Two motors and a battery have to be held down on a classroom robot's circuit board by one cover, which also carries the display. Datum: board top under the axle's middle, x along the axle, y rearward, z up, in mm. The gearmotors, 12 wide and 10 high, lie on 0.2 film with faces at x = ±34.8 and 4 mm bushes at z = 5.2; behind each 9 mm gearbox is a round-sided can, and behind that, at x = ±9.2 to ±10.2, an encoder board that stands up to z = 11.7 and has the motor's leads on its upper edge. The battery, 36.5 x 5.3 x 30 high, stands at y = 10.5 and needs 2.4 above it for a pad; the leads from the protection board at its +x end pass out to the rear near x = 13, close over the circuit board. The display, 36.2 x 18.3, rises rearward at 40° from y = −11, z = 16.2. The board has 3.2 holes at (±20, ±20) and 1.8 wide edge slots at (±34.3, 6.8) and (−34.3, −6.8). Motor leads are plugged in beforehand at (±12.2, −12). Loads are 100 N on top and 50 N on the display. Yearly need: 2,000.

One ABS moulding does all of this if every pocket opens up or down, so the mould needs no slides. Most walls are 1.0 to 1.3 mm thick, with 0.75° of draft.

A tunnel 11.9 mm high closes over both motors. Its inner roof is 10.2 mm above the board and bears on the gearboxes. Over the encoder boards, which stand 1.5 mm higher, it is cut through by the windows for their leads and by the hollow under the display's shelf. Corner ribs stop each gearbox along the axle, and crush ribs, tight by 0.07 mm, hold the can down. Slots for the bushes and windows for the leads are open at the board, so the part drops over wired motors.

The battery stands in a tower 33.9 mm high: 0.2 film, 30 cell, 2.4 pad and 1.3 roof. The roof spans 6 mm; 100 N on a 20 mm length gives about 13 MPa. The display lies on a shelf in front of the tower and on two rests.

Four ears hold pressed-in M3 nuts. Three keys enter the board's slots, one way round only.

The model, in CadQuery:

```python
"""Housing. The part's z = 0 is the board's top; only AXLE_Z, DECK_Z (the board's top) and DISPLAY_Z are heights above the ground."""

import math
import cadquery as cq

SIDES = (1, -1)  # left, right
WHEEL_D = 31
AXLE_Z = WHEEL_D / 2
MOTOR_W = 12
MOTOR_H = 10
GEARBOX_L = 9
BUSH_D = 4
MOTOR_X = 34.8  # face of the gearbox
BOARD_T = 1.6
SCREW_PITCH, M3_HOLE_D = 40, 3.2
KEY_X = 34.6
KEY_L = 2.4
KEY_Y = 6.8
KEY_W = 1.2
KEYS = [(KEY_X, KEY_Y), (-KEY_X, KEY_Y), (-KEY_X, -KEY_Y)]
LINER_T = 0.2
DECK_Z = AXLE_Z - MOTOR_H / 2 - LINER_T
SCREWS = [(sx * SCREW_PITCH / 2, sy * SCREW_PITCH / 2) for sy in (-1, 1) for sx in SIDES]
WALL, DRAFT, EDGE_R, INSIDE_R = 1.3, 0.75, 0.4, 0.6
SHUT_OFF = 3  # lean of the openings' edges, along which the mould's halves close on each other
TUNNEL_L, TUNNEL_W, TUNNEL_H = 72.4, 15, 11.9
TOWER_W, TOWER_FRONT, TOWER_BACK, TOWER_H = 39.8, -0.7, 15, 33.9
CELL_BOX_Y, CHEEK_X, RIB_GAP, RIB_T = 6.35, 18.4, 1.8, 0.95  # at the top of the tower
RIB_WEB_Z, RIB_CORE_W = 23, 2.4  # a web ties the twin rib, which is cored from below up to it
SLOPE = 40  # of the display and the cheeks, from the level
SHELF_X, SHELF_Y = (2.1, 18.1), (0.5, 6.1)  # the core under the shelf that carries the display's upper edge
EAR_R, EAR_H, EAR_NECK_X, EAR_SHOULDER_Y = 5.2, 4.7, 18.6, 15.2
EAR_CORE_X, EAR_CORE_Y = (19.9, 23.9), (7.6, 15.6)
NUT_AF, NUT_H, NUT_PLAY = 5.5, 2.4, 0.2  # ISO 4032 M3
NUT_RIB_R, NUT_RIB_H, NUT_GRIP = (0.5, 0.25), 2, 0.15  # three wedge ribs hold each nut in its pocket
PAD_X, PAD_Y, PAD_UNDER = 13.5, (-12.9, -9), 11.4  # the two rests of the display
PAD_CORE_W, PAD_CORE_H = 1.8, 14.2
PROP_T, PROP_Y = 1.4, -9.4  # a second web under each rest's inner corner
MOTOR_PLAY = 0.1  # on each side of the gearbox; the roof bears on it
GUSSET_T, GUSSET_PLAY = 1.2, 0.15  # corner ribs behind the gearbox, clear of the can
VEE_X, VEE_T, VEE_GRIP = 19.3, 1.2, 0.07  # crush ribs under the tower's sides centre the can and hold it down on the liner
HAUNCH_GAP, TOWER_BLEND = 0.7, 1  # a haunch inside and a blend outside lead the tower's load into the tunnel
WINDOW_X, WINDOW_H = (4.4, 12.9), 22  # in the roof and the front wall, so that the housing goes on over the plugged leads
CELL_POCKET = (37.8, 6.8)  # at its mouth; 37 x 6 at the top of the cell
LEAD_NOTCH_X, LEAD_NOTCH_W, LEAD_NOTCH_H = 14, 6, 3.8  # for the cell's lead, behind its protection board
LEAD_IN = 0.3
CELL_Y = 10.5
DISPLAY_L = 18.3
DISPLAY_Y, DISPLAY_Z = -11, 26.5


def tan(degrees):
    return math.tan(math.radians(degrees))


def downward(z):
    """A level sketch plane that looks down; its y is the piece's -y."""
    return cq.Plane(origin=(0, 0, z), xDir=(1, 0, 0), normal=(0, 0, -1))


def seat_z(y):
    """Height of the display's back over the board."""
    return DISPLAY_Z - DECK_Z + (y - DISPLAY_Y) * tan(SLOPE)


SEAT = cq.Plane(
    origin=(0, DISPLAY_Y, DISPLAY_Z - DECK_Z),
    xDir=(1, 0, 0),
    normal=(0, -math.sin(math.radians(SLOPE)), math.cos(math.radians(SLOPE))),
)  # the display's back, in the housing's frame


def above_seat(offset=0):
    """A block that fills all the room above the display's back."""
    return cq.Workplane(SEAT).workplane(offset=offset).rect(100, 100).extrude(100)


def bay(x, width, length, floor):
    """A drafted pocket that opens upward in front of the cell's box, with round corners against it."""
    return (
        cq.Workplane(downward(TOWER_H))
        .moveTo(x, length / 2 - CELL_BOX_Y)
        .rect(width, length)
        .extrude(TOWER_H - floor, taper=DRAFT)
        .edges("not #Z")
        .edges(">Y")
        .fillet(INSIDE_R)
    )


def housing_outside():
    """Tunnel, tower, ears and display rests, before they are cored from below."""
    rib_x = RIB_GAP / 2 + RIB_T
    bay_x, bay_w = (rib_x + CHEEK_X) / 2, CHEEK_X - rib_x
    step_y = DISPLAY_Y + DISPLAY_L * math.cos(math.radians(SLOPE)) + 0.3
    bay_z = seat_z(step_y) - WALL / math.cos(math.radians(SLOPE))  # the bays open into the room under the shelf, at its rear edge
    over_shelf = bay(bay_x, bay_w, 12, RIB_WEB_Z).intersect(above_seat())
    behind_shelf = bay(bay_x, bay_w, CELL_BOX_Y - step_y, bay_z)
    rib_gap = bay(0, RIB_GAP, 12, RIB_WEB_Z)

    tower = (
        cq.Workplane("XY")
        .moveTo(0, (TOWER_FRONT + TOWER_BACK) / 2)
        .rect(TOWER_W, TOWER_BACK - TOWER_FRONT)
        .extrude(TOWER_H, taper=DRAFT)
        .faces(">Y")
        .edges("not <Z")
        .fillet(EDGE_R)
    )
    # the cheeks slope like the display
    tower = tower.cut(
        cq.Workplane("YZ")
        .polyline([(CELL_BOX_Y, TOWER_H), (CELL_BOX_Y, TOWER_H + 1), (CELL_BOX_Y - 9, TOWER_H + 1), (CELL_BOX_Y - 9, TOWER_H - 9 * tan(SLOPE))])
        .close()
        .extrude(TOWER_W, both=True)
    )
    # three bays leave the cheeks, the twin rib, and between them the shelf for the display
    for half in (over_shelf, behind_shelf):
        tower = tower.cut(half).cut(half.mirror("YZ"))
    tower = tower.cut(rib_gap)
    # seat of the display in the twin rib
    tower = tower.cut(
        cq.Workplane("YZ")
        .polyline([(step_y, seat_z(step_y)), (step_y + 0.2, TOWER_H), (-2, TOWER_H), (-2, seat_z(-2))])
        .close()
        .extrude(rib_x + 1, both=True)
    )

    rest = (
        cq.Workplane("XY")
        .moveTo((PAD_X + TOWER_W / 2) / 2, sum(PAD_Y) / 2)
        .rect(TOWER_W / 2 - PAD_X, PAD_Y[1] - PAD_Y[0])
        .extrude(seat_z(PAD_Y[1]) + 1, taper=DRAFT)
        .cut(above_seat())
    )
    # two webs run back to the tunnel, the wide one level with its roof and the narrow one higher
    for width, height in ((TOWER_W / 2 - PAD_X, TUNNEL_H), (PROP_T, PAD_CORE_H)):
        rest = rest.union(
            cq.Workplane("XY")
            .moveTo(PAD_X + width / 2, (PAD_Y[1] - TUNNEL_W / 2) / 2)
            .rect(width, -PAD_Y[1] - TUNNEL_W / 2 + 1.6)
            .extrude(height, taper=DRAFT)
        )

    ears = cq.Workplane("XY")
    centre = SCREW_PITCH / 2
    nut_rib = cq.Solid.makeCone(*NUT_RIB_R, NUT_RIB_H)
    for way, neck_x in ((-1, EAR_NECK_X), (1, centre - EAR_R)):
        outline = (
            cq.Sketch()
            .push([(centre, way * centre)])
            .circle(EAR_R)
            .reset()
            .push([(centre, way * (centre + EAR_SHOULDER_Y) / 2)])
            .rect(2 * EAR_R, centre - EAR_SHOULDER_Y)
            .reset()
            .push([((neck_x + centre + EAR_R) / 2, way * (EAR_SHOULDER_Y + TUNNEL_W / 2 - 1) / 2)])
            .rect(centre + EAR_R - neck_x, EAR_SHOULDER_Y - TUNNEL_W / 2 + 1)
            .reset()
            .clean()
        )
        ear = cq.Workplane("XY").placeSketch(outline).extrude(EAR_H, taper=DRAFT)
        # the nut is pressed in flush between three ribs, and can't turn
        for across_flats, depth, taper in ((NUT_AF + NUT_PLAY, NUT_H, DRAFT), (NUT_AF + NUT_PLAY + 2 * LEAD_IN, 2 * LEAD_IN, 45)):
            ear = ear.cut(
                cq.Workplane(downward(EAR_H))
                .moveTo(centre, -way * centre)
                .polygon(6, across_flats / math.cos(math.pi / 6))
                .extrude(depth, taper=taper)
            )
        nut_ribs = (
            cq.Workplane("XY", origin=(centre, way * centre, EAR_H - NUT_H))
            .polarArray(NUT_AF / 2 - NUT_GRIP + NUT_RIB_R[0], 90, 360, 3)
            .eachpoint(lambda loc: nut_rib.moved(loc), useLocalCoordinates=True)
        )
        ears = ears.union(ear.union(nut_ribs))

    foot_x, lean = TOWER_W / 2 - TUNNEL_H * tan(DRAFT), (TUNNEL_H + TOWER_BLEND) * tan(DRAFT)
    blend_profile = (
        cq.Sketch()
        .push([(foot_x, TUNNEL_H)])
        .rect(2 * TOWER_BLEND - 0.4, 2 * TOWER_BLEND - 0.4)
        .reset()
        .push([(foot_x + TOWER_BLEND, TUNNEL_H + TOWER_BLEND)])
        .circle(TOWER_BLEND, mode="s")
        .reset()
    )
    blend = (
        cq.Workplane("XZ", origin=(0, TOWER_FRONT + lean + 0.1, 0))
        .placeSketch(blend_profile)
        .extrude(-(TUNNEL_W / 2 - TOWER_FRONT - 2 * lean - EDGE_R - 0.1))
    )

    outside = (
        cq.Workplane("XY")
        .rect(TUNNEL_L, TUNNEL_W)
        .extrude(TUNNEL_H, taper=DRAFT)
        .edges("not <Z")
        .fillet(EDGE_R)
        .union(tower)
    )
    # the tower's front wall, which carries the display's shelf, is rounded into the roof
    outside = outside.edges(cq.NearestToPointSelector((0, TOWER_FRONT, TUNNEL_H))).fillet(INSIDE_R)
    for half in (rest, ears, blend):
        outside = outside.union(half).union(half.mirror("YZ"))
    return outside


def core(x, y, width, length, height):
    """A drafted pocket that opens downward, with round corners."""
    return (
        cq.Workplane("XY")
        .moveTo(x, y)
        .rect(width, length)
        .extrude(height, taper=DRAFT)
        .edges("not <Z")
        .fillet(INSIDE_R)
    )


def opening(x, y, height):
    """A cut that opens downward between two x and two y, and narrows upward on all sides."""
    return (
        cq.Workplane("XY")
        .moveTo(sum(x) / 2, sum(y) / 2)
        .rect(x[1] - x[0], y[1] - y[0])
        .extrude(height, taper=SHUT_OFF)
    )


def housing_openings():
    """All that breaks through the outer walls. Each cut starts so far outside its wall that it still clears it at the top."""
    axle, slot, lean = AXLE_Z - DECK_Z, BUSH_D / 2 + 0.1, tan(SHUT_OFF)
    # slots for the output bushes
    end_x = TUNNEL_L / 2 + (axle + slot) * lean
    ends = opening((-end_x, end_x), (-TUNNEL_W / 2, TUNNEL_W / 2), TUNNEL_H)
    slots = (
        cq.Workplane("YZ")
        .moveTo(-slot - LEAD_IN, 0)
        .lineTo(slot + LEAD_IN, 0)
        .lineTo(slot, axle)
        .threePointArc((0, axle + slot), (-slot, axle))
        .close()
        .extrude(TUNNEL_L, both=True)
        .intersect(ends)
    )
    # a window over the encoder, through the tower's front, and through the tunnel's roof and front
    in_tower = opening(WINDOW_X, (TOWER_FRONT - WINDOW_H * lean, sum(SHELF_Y) / 2), WINDOW_H)
    in_tunnel = opening(WINDOW_X, (-TUNNEL_W / 2 - TUNNEL_H * lean, 0), TUNNEL_H + 1)
    window = in_tower.edges(">Z and |Y").fillet(INSIDE_R).union(in_tunnel)
    # room for the motor plug under the display's rest, and the notch for the cell's lead
    under_rest = opening((PAD_X - PAD_UNDER * lean, CHEEK_X), (PAD_Y[0] - PAD_UNDER * lean, PROP_Y), PAD_UNDER)
    notch = opening((LEAD_NOTCH_X - LEAD_NOTCH_W / 2, LEAD_NOTCH_X + LEAD_NOTCH_W / 2), (TOWER_BACK - 2 * WALL, TOWER_BACK + WALL), LEAD_NOTCH_H)
    openings = slots.union(notch)
    for half in (window, under_rest):
        openings = openings.union(half).union(half.mirror("YZ"))
    return openings


roof, axle = LINER_T + MOTOR_H, AXLE_Z - DECK_Z
lean = roof * tan(DRAFT)
half_w = MOTOR_W / 2 + MOTOR_PLAY
outside, openings = housing_outside(), housing_openings()
cell_pocket = core(0, CELL_Y, *CELL_POCKET, TOWER_H - WALL)
ear_cores = [core(side * sum(EAR_CORE_X) / 2, way * sum(EAR_CORE_Y) / 2, EAR_CORE_X[1] - EAR_CORE_X[0], EAR_CORE_Y[1] - EAR_CORE_Y[0], EAR_H - WALL) for side in SIDES for way in (-1, 1)]
# each rest is cored between its two webs, and on up into its head
rest_x, rest_w, rest_y = (PAD_X + PROP_T + CHEEK_X) / 2, CHEEK_X - PAD_X - PROP_T, (sum(PAD_Y) - PAD_CORE_W) / 2
rest_cores = [core(side * rest_x, rest_y + length / 2, rest_w, length, height)
              for side in SIDES for length, height in ((PAD_CORE_W, PAD_CORE_H), (-TUNNEL_W / 2 - rest_y, TUNNEL_H - WALL))]
rib_core = core(0, sum(SHELF_Y) / 2, RIB_CORE_W, SHELF_Y[1] - SHELF_Y[0], RIB_WEB_Z - WALL)
under_shelf = (
    cq.Workplane("XY")
    .moveTo(sum(SHELF_X) / 2, sum(SHELF_Y) / 2)
    .rect(SHELF_X[1] - SHELF_X[0], SHELF_Y[1] - SHELF_Y[0])
    .extrude(TOWER_H, taper=DRAFT)
    .cut(above_seat(-WALL))
    .edges("not <Z")
    .fillet(INSIDE_R)
)

# one pocket for both gearmotors, closed by the board
motor_pocket = (
    cq.Workplane("XY")
    .rect(2 * (MOTOR_X + MOTOR_PLAY + lean), 2 * (half_w + lean))
    .extrude(roof, taper=DRAFT)
    .edges(">Z and |X")
    .fillet(INSIDE_R)
)
housing = outside.cut(motor_pocket)
# corner ribs at 45 deg: one pair stops the gearbox along the axle, the other holds the can, and the haunch runs between them
stop_x = MOTOR_X - GEARBOX_L - MOTOR_PLAY - GUSSET_T / 2
for x, thickness, gap in ((stop_x, GUSSET_T, GUSSET_PLAY), (VEE_X, VEE_T, -VEE_GRIP), ((stop_x + VEE_X) / 2, stop_x - VEE_X, HAUNCH_GAP)):
    reach, wall_y = axle + (MOTOR_W / 2 + gap) * math.sqrt(2), half_w + 0.2
    for side in SIDES:
        rib = (
            cq.Workplane("YZ", origin=(side * x, 0, 0))
            .polyline([(reach - roof, roof), (wall_y, reach - wall_y), (wall_y, roof)])
            .close()
            .extrude(thickness / 2, both=True)
        )
        housing = housing.union(rib).union(rib.mirror("XZ"))
# the twin rib is cored up to its web, and the shelf through the roof
housing = housing.cut(rib_core).cut(under_shelf).cut(under_shelf.mirror("YZ"))
# the liner passes under the wall between the two pockets
housing = housing.cut(
    cq.Workplane("XY")
    .moveTo(0, TUNNEL_W / 2 - 0.5)
    .rect(CELL_POCKET[0] + 0.2, 3 * WALL)
    .extrude(2 * LINER_T, taper=3)
)
for pocket in (cell_pocket, *ear_cores, *rest_cores):
    housing = housing.cut(pocket)
housing = housing.cut(openings)
screw_lead_in = cq.Solid.makeCone(M3_HOLE_D / 2 + LEAD_IN, M3_HOLE_D / 2, LEAD_IN)
screws = cq.Workplane("XY").pushPoints(SCREWS)
housing = housing.cut(screws.circle(M3_HOLE_D / 2).extrude(EAR_H - NUT_H))
housing = housing.cut(screws.eachpoint(lambda loc: screw_lead_in.moved(loc), useLocalCoordinates=True))
# three keys locate it in the board, one way round only
housing = housing.union(
    cq.Workplane(downward(0))
    .pushPoints([(x, -y) for x, y in KEYS])
    .rect(KEY_L, KEY_W)
    .extrude(BOARD_T - 0.1, taper=5)
)

result = housing
```
